- Left frame plate of a syringe pump's screw drive; 10,000 a year.
- Datum: the drive tube's axis, in the plane where motor and guide rods seat; u back, v up, w right, mm.
- Lead screw at (0,-19), in a bearing 16 across and 5 wide with its left face at w -3. The screw pulls it right with 100 N.
- NEMA 11 motor on the right side at (27.15,-19): screws on a 23 square, boss 22 across. This distance from the screw sets the gear mesh.
- Gear wheel round the screw, 44.4 across, from w -16 to -7. A sensor, 5 across, at (-14,-19) looks left at it.
- Guide rods, 6 across, at (-32,-8) and (18,3); ends at w 0, tapped M3.
- The carriage on those rods must stop at w 8.6.
- The case has downward-facing screw seats at v 0, w -10.5, u -35 and 37.
- Dry, beside a warm motor.

This plate sets the gears' distance and takes the drive's thrust, so it must be stiff and keep its size. PPS with 40% glass takes up hardly any moisture and stays stiff beside a warm motor. Moulding gives plate, sockets and lugs in one shot; the bearing seat is moulded undersize and bored to 16 mm, since it locates the screw.

- **Bearing:** the screw pulls it against a shoulder 2.5 mm thick with a 13 mm bore. Shear there is 100 N / (π x 16 x 2.5) = 0.8 N/mm². Two screws with washers over the rim keep it from moving back.
- **Rod sleeves:** 11 mm across and 8.6 mm high. Each holds 6 mm of rod, and its end face is the carriage's stop, so no separate stop is needed.
- **Motor:** a 22.15 mm hole centres its boss.
- **Lugs:** two reach out to the case's seats, in front of and behind the gear wheel.

The plate itself is 3 mm thick.

CAD program (OpenSCAD, mm):

```openscad
// Motor plate.

$fn = 96;
eps = 0.01;

DRAFT = 1;
PILOT = 2.4;  // for 2.9 thread-forming screws
CLEAR = 3.4;
BOSS_D = 6.5;
TUBE_Y = 18;
HEAD_IN = -16;
HEAD_OUT = 106;
SCREW_AT = [0, -19];
GUIDES = [[-32, -8], [18, 3]];
GUIDE_D = 6;
SLEEVE_D = 11;
MODULE = 0.6;
PINION_TEETH = 18;
WHEEL_TEETH = 72;
MOTOR_AT = [SCREW_AT[0] + MODULE * (PINION_TEETH + WHEEL_TEETH) / 2 + 0.15, SCREW_AT[1]];
MOTOR_HOLES = 23;
MOTOR_BOSS = 22;
LEFT_X = -85;  // inner faces of the two frame plates
RIGHT_X = 78;
PLATE = 3;
SOCKET = 6;
BEARING_D = 16;  // 625
BEARING_W = 5;
KEEPERS = [for (s = [-1, 1]) [SCREW_AT[0], SCREW_AT[1] + s * 11.2]];  // screws over the bearing's rim
TURN_SENSOR_AT = [-14, -19];
SENSOR_D = 5;
LEFT_EARS = [[-95.5, -17], [-95.5, 55]];
EAR_T = 3;
CARRIAGE_L = 29.4;
CARRIAGE_X = RIGHT_X - HEAD_OUT - CARRIAGE_L;

stop = CARRIAGE_X - PLATE + HEAD_IN - LEFT_X;

function grid(at, pitch) =
    [for (i = [-1, 1], j = [-1, 1]) [at[0] + i * pitch[0] / 2, at[1] + j * pitch[1] / 2]];

function heading(a, b) = atan2(b[1] - a[1], b[0] - a[0]);

// A counterclockwise outline with its corners rounded by r, then moved inward by inset.
function outline(points, r, inset = 0, steps = 16) =
    let (n = len(points))
    [for (i = [0 : n - 1])
        let (
            p = points[i],
            t = heading(points[(i + n - 1) % n], p),
            turn = (heading(p, points[(i + 1) % n]) - t + 540) % 360 - 180,
            s = sign(turn),
            m = t - 90 + turn / 2,
            centre = p - s * r / cos(turn / 2) * [cos(m), sin(m)]
        )
        for (k = [0 : steps])
            let (a = t - 90 + turn * k / steps)
            centre + (s * r - inset) * [cos(a), sin(a)]];

// A round boss or cored hole, d across at z0, that narrows by its draft toward z1.
module post(at, d, z0, z1, taper = DRAFT) {
    high = abs(z1 - z0);
    translate([at[0], at[1], z0])
        mirror([0, 0, z1 < z0 ? 1 : 0])
            cylinder(h = high, d1 = d, d2 = d - 2 * high * tan(taper));
}

// The rounded outline at z0, drawn down to z1 with draft; its ends are fans about the middle.
module slab(points, r, z0, z1, taper = DRAFT) {
    low = outline(points, r, (z0 - z1) * tan(taper));
    high = outline(points, r);
    n = len(low);
    middle = [for (p = high) 1] * high / n;
    polyhedron(
        points = concat(
            [for (p = low) [p[0], p[1], z1]],
            [for (p = high) [p[0], p[1], z0]],
            [[middle[0], middle[1], z1], [middle[0], middle[1], z0]]
        ),
        faces = [for (i = [0 : n - 1])
            let (j = (i + 1) % n)
            for (face = [
                [2 * n, i, j],
                [2 * n + 1, n + j, n + i],
                [i, n + i, n + j],
                [i, n + j, j]
            ]) face]
    );
}

module block(at, size, z0, z1, r = 0.5, taper = DRAFT) {
    hull()
        for (p = grid(at, [size[0] - 2 * r, size[1] - 2 * r]))
            post(p, 2 * r, z0, z1, taper);
}

// A lug for a screw into the upper case, standing on a frame plate whose inner face is at plate_x.
module ear(at, plate_x, root) {
    tip = at[0] - plate_x + (at[0] > plate_x ? 4.5 : -4.5);
    block([at[1] - TUBE_Y, -EAR_T / 2], [9, EAR_T], root, tip, 0.5, 0.5);
}

module ear_holes(ears, plate_x) {
    for (at = ears)
        translate([at[1] - TUBE_Y, 1, at[0] - plate_x])
            rotate([90, 0, 0])
                cylinder(h = EAR_T + 2, d = CLEAR);
}

module motor_plate() {
    difference() {
        union() {
            slab([[-41, 2], [-41, -14], [-6, -35], [43, -35], [43, 2], [22, 10.5], [8, 10.5], [-4, 2]], 3, 0, -PLATE);
            for (at = GUIDES) post(at, SLEEVE_D, 0, stop);
            post(SCREW_AT, BEARING_D + 5, 0, 4.5);
            for (at = KEEPERS) post(at, BOSS_D, 0, 4.5);
            for (at = LEFT_EARS) ear(at, LEFT_X, -PLATE);
        }

        for (at = GUIDES) {
            post(at, GUIDE_D + 0.12, 0, SOCKET + eps, 0);
            post(at, GUIDE_D + 0.8, stop + eps, SOCKET);
        }

        post(SCREW_AT, BEARING_D, -PLATE - eps, BEARING_W - PLATE, 0);
        post(SCREW_AT, BEARING_D - 3, 0, 5, 0);

        for (hole = [
            [GUIDES, CLEAR],
            [KEEPERS, PILOT],
            [grid(MOTOR_AT, [MOTOR_HOLES, MOTOR_HOLES]), 2.9],
            [[MOTOR_AT], MOTOR_BOSS + 0.15],
            [[TURN_SENSOR_AT], SENSOR_D + 0.15]
        ])
            for (at = hole[0]) post(at, hole[1], -PLATE - eps, 5, 0);

        ear_holes(LEFT_EARS, LEFT_X);
    }
}

motor_plate();
```
